At its foot, the screw column of a riddling machine is bolted to a low cross rail, a square tube of 120 mm with a 4 mm wall and corner radii of 8. This part gives the two M12 bolts their hold. Measured from the rail's front face, the back of the column's lug stands 15 mm off; the lug is 15 thick, 60 high and 310 long. The bolts lie 135 mm to each side of the column's middle and 10 mm above the rail's centre line, and reach 12.5 mm past the lug's back. The column pulls away from the rail with about 1.5 kN. The place is damp and close to a wet floor. We make 120 a year.

A 4 mm tube wall is too thin to hold an M12 thread, and the inside of the rail can't be reached at its middle. So I weld a tapped pad on the outside. Its 15 mm thickness fills the gap to the lug exactly and gives more than one diameter of thread. The bolts end 2.5 mm short of the rail, so they can't bottom.

The pad is 310 long like the lug and 90 high. The rail's flat face is 104 high between its corners, which leaves about 7 mm above and below for the weld. The two holes sit 10 mm above the pad's middle, so that the pad itself can stay centred on the rail.

At 1.5 kN, mild steel S235 is ample. It is sawn from flat bar, tapped in a jig, welded on all round and galvanized with the rail. The tapped holes must stay open in the zinc bath: they alone vent the lap between pad and rail, which could burst if they were plugged. A bottoming tap clears the zinc from the threads afterwards.

The part in CadQuery (millimetres):

```python
"""Column pad. Its origin is the middle of its left end, seen from the front; z runs along the rail, y toward it and x down, so the holes at x = -10 sit above the middle."""

import cadquery as cq

TUBE = (120, 120, 4, 8)                                # tubes: width, height, wall, corner radius
TUBE_W = TUBE[0]
PLATE = 10
THICK_PLATE = 15
FRAME_TOP = 2000
RAIL_Z = (PLATE + TUBE_W / 2, FRAME_TOP - TUBE_W / 2)
COLUMN_LUG, COLUMN_LUG_Z, COLUMN_BOLT_X = (60, THICK_PLATE, 310), (80, 1520, 1650), 135
COLUMN_PAD_W = 90
SIDES = (-1, 1)

COLUMN_BOLTS = [(0, COLUMN_LUG[2] / 2 + side * COLUMN_BOLT_X) for side in SIDES]
COLUMN_PAD = (COLUMN_PAD_W, *COLUMN_LUG[1:])
COLUMN_PAD_TAPS = [(RAIL_Z[0] - COLUMN_LUG_Z[0], z) for _, z in COLUMN_BOLTS]

result = (
    cq.Workplane("XY")
    .box(*COLUMN_PAD, centered=(True, True, False))
    .copyWorkplane(cq.Workplane("XZ", origin=(0, -COLUMN_PAD[1] / 2, 0)))
    .pushPoints(COLUMN_PAD_TAPS)
    .hole(12)
)
```
